- A gas spring holds up each side of an incubator's lid. This part joins the spring's upper eye to the lid's side wall and lets the eye turn as the lid swings 68°.
- The side wall is 6 mm acrylic with a 10.3 mm hole. A steel sleeve in the hole, 10 mm outside and 5.3 mm inside, is as long as the wall is thick. The wall's outer side is accessible. An M5 × 14 screw enters there, through a washer 20 mm wide and 1.5 mm thick that covers the hole's edge.
- The eye is 8 mm wide with an 8.05 mm bore. Its middle runs 15 mm from the wall's inner face.
- The spring pushes with 50 N, square to the pivot's axis.
- The eye must come off for replacement of the spring.
- Surroundings: humid air at 5 to 60 °C, and traces of 70% ethanol from wiping the chamber.
- Two per machine, 800 a year.

Everything here lies on one axis, so the pivot is turned from stainless bar, which stands the damp and the ethanol.

A 19 mm base, 10.8 mm long, carries the eye at its distance from the wall. It overlaps the 10.3 mm hole by more than 4 mm all round, so it bears on the acrylic as well as on the sleeve. The sleeve takes the screw's clamping force, which could otherwise crack the wall.

The 7.9 mm pin gives the eye 0.15 mm of play in diameter. The load acts 4.2 mm from the shoulder, so the pin sees 50 × 4.2 / 48.4 = 4.3 MPa. A groove for a 6 mm E-clip leaves the eye 0.2 mm free at each side, and the clip pulls off when the spring is changed.

An M5 thread enters from the wall side. Its drilling keeps its full width to 10 mm, inside the base. Only the drill's point runs on, about 0.5 mm into the pin's root, where it takes well under 1% of the pin's strength. The tip is chamfered to lead into the eye.

CAD program (CadQuery, mm):

```python
"""Lid pivot."""

import cadquery as cq

HALF_W = 275
LID_T = 6
STRUT_X = 254
EYE_W = 8
PIVOT_D = 7.9
PIVOT_BASES = (19, 25)

reach = HALF_W - LID_T - STRUT_X
base = PIVOT_BASES[0]
tapped = True

seat, r = reach - EYE_W / 2 - 0.2, PIVOT_D / 2
groove = seat + EYE_W + 0.4
p = (
    cq.Workplane("XZ")
    .polyline([
        (0, 0),
        (base / 2, 0),
        (base / 2, seat),
        (r, seat),
        (r, groove),
        (3, groove),
        (3, groove + 0.75),
        (r, groove + 0.75),
        (r, groove + 2),
        (r - 0.5, groove + 2.5),
        (0, groove + 2.5),
    ])  # groove for DIN 6799 6
    .close()
    .revolve(360, (0, 0), (0, 1))
)
if tapped:
    p = p.faces("<Z").workplane().hole(5, 8)
    p = p.faces("<Z").workplane().hole(4.2, 10)

result = p
```
